Fitters reach a joint's wiring through an oval opening of 56 × 38 mm in the slanted flat end of a cast aluminium forearm, and that opening must be closed in use. The casting is 5 mm thick there, and the flat land round the opening is just over 12 mm wide at its narrowest. Expect oily hands, disinfectant and light knocks as the arm moves over a client; 200 a year.

A small lid that seldom comes off, with no load beyond knocks: printed PA12, painted, needs no tool at this volume.

The outline is an ellipse of 80 × 62 mm, concentric with the opening. It overlaps by 12 mm all round, which stays on the flat land and leaves room for screws outside the hole.

It is 3.5 mm thick, and the outer edge is rounded 1.5 mm so that cloths and sleeves slide over it.

Three M3 button screws hold it, one near each end of the long axis and one at the middle of a long side. The counterbores are 6.2 mm wide and 1.5 mm deep, so the heads stand only 0.15 mm proud and 2 mm of plastic stays under them. An M3 × 8 then reaches through the whole 5 mm of the casting's thread.

CAD program (CadQuery, mm):

```python
"""Oval cover. Its underside lies on the casting at z = 0; the middle of cover and opening is at x = 0, y = 4."""

import cadquery as cq

CLEAR = {2: 2.2, 2.5: 2.9, 3: 3.4, 4: 4.5, 5: 5.5, 6: 6.6, 8: 9}
OVAL = (80, 62)
OVAL_MIDDLE = 4
OVAL_T = 3.5
OVAL_SCREWS = [(-34, 0), (34, 0), (0, -21)]


def make_oval_cover():
    return (
        cq.Workplane("XY")
        .moveTo(0, OVAL_MIDDLE)
        .ellipse(OVAL[0] / 2, OVAL[1] / 2)
        .extrude(OVAL_T)
        .faces(">Z")
        .edges()
        .fillet(1.5)
        .faces(">Z")
        .workplane(origin=(0, 0, 0))
        .pushPoints(OVAL_SCREWS)
        .cboreHole(CLEAR[3], 2 * 3.1, 1.5)
    )


result = make_oval_cover()
```
